This shaft drives the legs and drumsticks of a toy robot at about 70 rpm. Measured from its middle, it turns in greased plastic holes of 3.15 mm, from −20 to −18.6 and from 12.1 to 20 mm; draft opens the longer one to 3.3 mm at its inner end. A crank disc goes on each end from ±20.3, with a blind D-shaped bore of 2.96 mm that ends at ±25.2 and whose flat is 1.08 mm from the axis, a quarter turn from the disc's crank pin; the two discs must stand exactly half a turn apart. A free gear with a 3.6 mm bore sits from −9 to −6.2, pushed by a coil spring, 4 mm inside and 5 outside, that needs a seat at −17.2. An acetal crown gear with a 2.96 mm bore, 6.9 mm long, brings in the motor's drive; it is pressed on from the plus end and must stop at −5.37. Expect 44 mN·m of torque and 42 N across the axis at 28.2 mm; 100,000 a year.

Three diameters do all the locating. The 3 mm ends fit the bearings, the crown and the discs. A 3.5 mm step from −17.2 to −5.37 carries the free gear, and its shoulder stops the crown. A 5.6 mm collar, 1.2 mm long, seats the spring and runs 0.2 mm from the bearing wall.

Both flats lie in one plane. The discs are the same and face opposite ways, so this puts their pins half a turn apart. The flats start at ±20.3 and leave a shoulder that stops each disc.

The side load bends the flatted section with 42 × 7.9 = 332 N·mm; over 2.16 mm³ that is about 155 MPa.

The crown turns the shaft through a fine straight knurl from −4 to 1, with 30 ridges and 3.1 mm over them. A plain press fit is too weak: once the acetal has crept it presses with about 7 MPa and holds 0.15 × 7 × π × 3² / 2 × 6.9 = 102 N·mm, but a bore moulded 0.03 mm large leaves a quarter of that, 26 against the 44 needed. Even in that bore, of 2.99 mm, the ridges have 0.055 mm to bite. If they sink in by only 0.02 mm and the hub stretches for the rest, 44 / 1.5 = 29 N bears on 30 × 5 × 0.02 = 3 mm² of acetal. That is about 10 MPa, and acetal yields at about 60.

It is headed from 3.5 mm wire: the ends are reduced and the collar is upset, with no bar turned away. The knurl is rolled while the steel is soft. The 23MnB4 is then hardened to 34 HRC, and the flats are ground in one setting to keep them in plane.

The model, in CadQuery:

```python
"""Crankshaft. A flat at each end, both in one plane, clocks a crank disc, and its shoulder stops it. A knurl takes the crown's drive."""

import math
import cadquery as cq

WALL = 1.4  # the gearbox's side wall, with the bearing at the minus end
PLAY = 0.1
OUTPUT_X = -9
OUTPUT_T = 2.8
CRANKSHAFT_D, CRANKSHAFT_L, CRANK_FLAT, CLUTCH_SEAT_D, SPRING_COLLAR_D, SPRING_COLLAR_L = 3, 50, 1.1, 3.5, 5.6, 1.2  # the flats are measured from the axis
KNURL_D, KNURL_RIDGES, KNURL_ENDS = 3.1, 30, (-4, 1)  # the diameter is over the ridges, which bite into the crown's bore
CLUTCH_H = 0.8
CROWN_X = OUTPUT_X + OUTPUT_T + CLUTCH_H + 0.03
CASE_X = 20
DISC_X = 20.3
COLLAR_X = WALL + 2 * PLAY - CASE_X


def shaft_profile(d, start, end, steps=()):
    """Wire with chamfered ends; each step is a diameter, from and to."""
    middle = [corner for wide, low, high in steps for corner in ((wide / 2, low), (wide / 2, high))]
    middle = [(d / 2, middle[0][1]), *middle, (d / 2, middle[-1][1])] if steps else []
    return [(0, start), (d / 2 - 0.2, start), (d / 2, start + 0.3), *middle, (d / 2, end - 0.3), (d / 2 - 0.2, end), (0, end)]


def crankshaft_profile():
    """A collar seats the clutch spring; the output gear turns on the step that stops the crown."""
    spring = COLLAR_X + SPRING_COLLAR_L
    return shaft_profile(CRANKSHAFT_D, -CRANKSHAFT_L / 2, CRANKSHAFT_L / 2, [(SPRING_COLLAR_D, COLLAR_X, spring), (CLUTCH_SEAT_D, spring, CROWN_X)])


def knurl_outline():
    """Straight ridges with their roots inside the shaft. The grooves that rolling sinks between them are not drawn."""
    radii = (CRANKSHAFT_D - KNURL_D / 2, KNURL_D / 2)
    turns = [math.pi * k / KNURL_RIDGES for k in range(2 * KNURL_RIDGES)]
    return [(radii[k % 2] * math.cos(t), radii[k % 2] * math.sin(t)) for k, t in enumerate(turns)]


shaft = cq.Workplane("XZ").polyline(crankshaft_profile()).close().revolve(360, (0, 0, 0), (0, 1, 0))

knurl = (
    cq.Workplane("XY", origin=(0, 0, KNURL_ENDS[0]))
    .polyline(knurl_outline())
    .close()
    .extrude(KNURL_ENDS[1] - KNURL_ENDS[0])
)

flat = (
    cq.Workplane("XY")
    .box(CRANKSHAFT_D - CRANK_FLAT, 2 * CRANKSHAFT_D, CRANKSHAFT_L - DISC_X, centered=(False, True, False))
    .translate((CRANK_FLAT, 0, DISC_X))
)

result = shaft.union(knurl).cut(flat).cut(flat.mirror("XY"))
```
